- Turns the steady push of an alarm's escape wheel into the rocking of a hammer.
- Wheel: 24 pointed teeth, tip radius 16 mm, root radius 13.8, 3 mm thick. Seen from the clock's front it turns counterclockwise, and it pushes with up to 2.2 N at the tips.
- The anchor's axis may lie where the designer wants it, between 20 and 23 mm from the wheel's.
- Its arbor has a 3.02 mm press seat, and carries a hammer that may swing 5° each way.
- Reversing the hammer puts peaks of about 200 N mm through the arbor.
- 168 swings to and fro at each alarm, dry or lightly oiled, for decades.
- Yearly need: 60.

The two pallets must catch teeth in turn, so they span a whole number of teeth and a half: 5.5, or 82.5 degrees of the wheel. The axis goes where the tangents at those two points cross, 16 / cos 41.25° = 21.3 mm from the wheel's, so each pallet moves straight in and out of the teeth. Its arm is 14.0 mm long, and a 200 N mm peak means about 14 N on a pallet.

At mid-swing the pallet tips reach in to a radius of 15.2, 0.8 mm inside the tooth tips. At the full 5 degrees one reaches 14.0, and clears the roots by only 0.2 mm. A tooth escapes at 3.3 degrees each way, which leaves 1.7 of the 5 in hand. Between the pallets the belly lies more than 17 mm from the wheel's axis at mid-swing and 16.2 at full swing, clear of the teeth by 0.2 mm.

Sliding under blows asks for a hard skin on a tough core, so it is milled from 16MnCr5 and case-hardened. It is 2.5 mm thick, to lie within the wheel's 3 mm, with a 3 mm bore.

The part in FreeCAD (millimetres):

```python
"""Alarm anchor. Drawn about the alarm wheel's centre, as seen from the clock's front. A tooth escapes at 3.3 degrees each way, and drops 2 or more."""

from math import cos, radians, sin
import FreeCAD as App
import Part
from FreeCAD import Vector


def at(r, angle, radius=0):
    """A corner of an outline, by radius and angle."""
    return r * cos(radians(angle)), r * sin(radians(angle)), radius


SEAT = 3
ALARM_R = 16
ALARM_TEETH = 24
ANCHOR_SPAN = 5.5
ANCHOR_HALF = 180 * ANCHOR_SPAN / ALARM_TEETH
ANCHOR_UP = ALARM_R / cos(radians(ANCHOR_HALF))


def plate(corners, thickness):
    """A plate through corners (x, y, radius), rounded where the radius is not 0."""
    points = [Vector(x, y, 0) for x, y, _ in corners]
    piece = Part.Face(Part.makePolygon(points + points[:1])).extrude(Vector(0, 0, thickness))
    for x, y, radius in corners:
        if radius:
            middle = Vector(x, y, thickness / 2)
            edge = min(piece.Edges, key=lambda e: e.CenterOfMass.distanceToPoint(middle))
            piece = piece.makeFillet(radius, [edge])
    return piece


entry, leave = 90 - ANCHOR_HALF, 90 + ANCHOR_HALF
belly = [at(15.2, leave), at(17.4, leave - 6, 1), at(18.1, 100, 8), at(18.1, 72, 8), at(17.8, entry + 0.5, 0.6), at(15.2, entry)]
back = [at(17.5, entry - 6.5), at(21, entry - 2, 2), at(25.5, 90, 6), at(20.5, leave + 0.5, 2)]

seat = Part.makeCylinder(SEAT / 2, 2.5, Vector(0, ANCHOR_UP, 0))

result = plate(belly + back, 2.5).cut(seat)
Part.show(result)
```
